At each end of a rice header a pointed nose parts the crop to be cut from the crop left standing. This part is its ridge and left flank; a flat sheet, cut to follow it, closes the right flank. Measure from the lower edge of the nose's seat.

- The seat is an upright plate, 124 mm wide and 335 high, which the nose is welded to.
- The knife's guards end 90 ahead of the seat. The crop must be parted well before them.
- At the lowest cut the header tips 15° nose down, and the seat's lower edge is then 104 above the ground. The point must not dig in.
- Stems must slide off without catching.
- It meets banks and stones now and then. 400 a year.

The point lies 510 ahead of the seat, more than 400 beyond the guards, so stems are sorted long before they are cut. It is 50 above the seat's lower edge. With the header down, that leaves 104 + 48 − 132 = 20 mm to the ground.

From the top of the seat the ridge falls at 29° and narrows from 80 to 22 mm, so leaning stems slide off to one side. The left flank is a triangle that widens to 58 from the middle at its foot, just inside the seat's edge.

Ridge and flank are one piece of 1.52 mm mild steel, laser-cut and folded once, which gives a smooth edge without a seam. I don't fold the right flank from the same sheet: the left one, already folded and up to 294 mm deep beside a ridge at most 80 wide, would swing into the brake's punch.

The part in FreeCAD (millimetres):

```python
"""Divider.

x points right from the nose's middle, y forward, z up. The seat's lower edge lies at z = 565, its front face at y = 4319.52.
"""

import math
import FreeCAD as App
import Part
from FreeCAD import Vector

LIGHT = 1.52
PLATE = 4.76
FRONT_Y = 4310
DIVIDER_Z = (565, 900)
DIVIDER_TIP = (4830, 615)


def normal_of(corners):
    return (corners[1] - corners[0]).cross(corners[2] - corners[0]).normalize()


def trimmed(corners, setback):
    """The flat with its first side moved inward by setback."""
    a, b = corners[:2]
    inward = normal_of(corners).cross(b - a).normalize()
    before, after = corners[-1] - a, corners[2] - b
    a = a + before * (setback / before.dot(inward))
    b = b + after * (setback / after.dot(inward))
    return [a, b] + corners[2:]


def polygon_face(points):
    return Part.Face(Part.makePolygon(points + points[:1]))


def folded(t, first, second):
    """A sheet of thickness t, bent where the first sides of the two flats meet.
    The flats are the inner face of the sheet, and the metal lies on the side that their normals point to."""
    normal, other = normal_of(first), normal_of(second)
    angle = normal.getAngle(other)
    radius = round(t * 1.25, 1)
    setback = radius * math.tan(angle / 2)
    first, second = trimmed(first, setback), trimmed(second, setback)

    a, b = first[:2]
    way = (b - a).normalize()
    low, high = sorted((p - a).dot(way) for p in second[:2])
    p, q = a + way * max(low, 0), a + way * min(high, (b - a).Length)
    section = polygon_face([p, q, q + normal * t, p + normal * t])
    bend = section.revolve(p - normal * radius, way, math.degrees(angle))

    plate = polygon_face(first).extrude(normal * t)
    flank = polygon_face(second).extrude(other * t)
    return plate.fuse([flank, bend], 1e-4).removeSplitter()


def divider_flats():
    """The ridge that falls to the tip, and the left flank."""
    rear, (low, high), (tip, nose) = FRONT_Y + 2 * PLATE, DIVIDER_Z, DIVIDER_TIP
    ridge = [Vector(-11, tip, nose), Vector(-40, rear, high), Vector(40, rear, high), Vector(11, tip, nose)]
    flank = [Vector(-40, rear, high), Vector(-11, tip, nose), Vector(-58, rear, low)]
    return ridge, flank


def make_divider():
    return folded(LIGHT, *divider_flats())


result = make_divider()
Part.show(result)
```
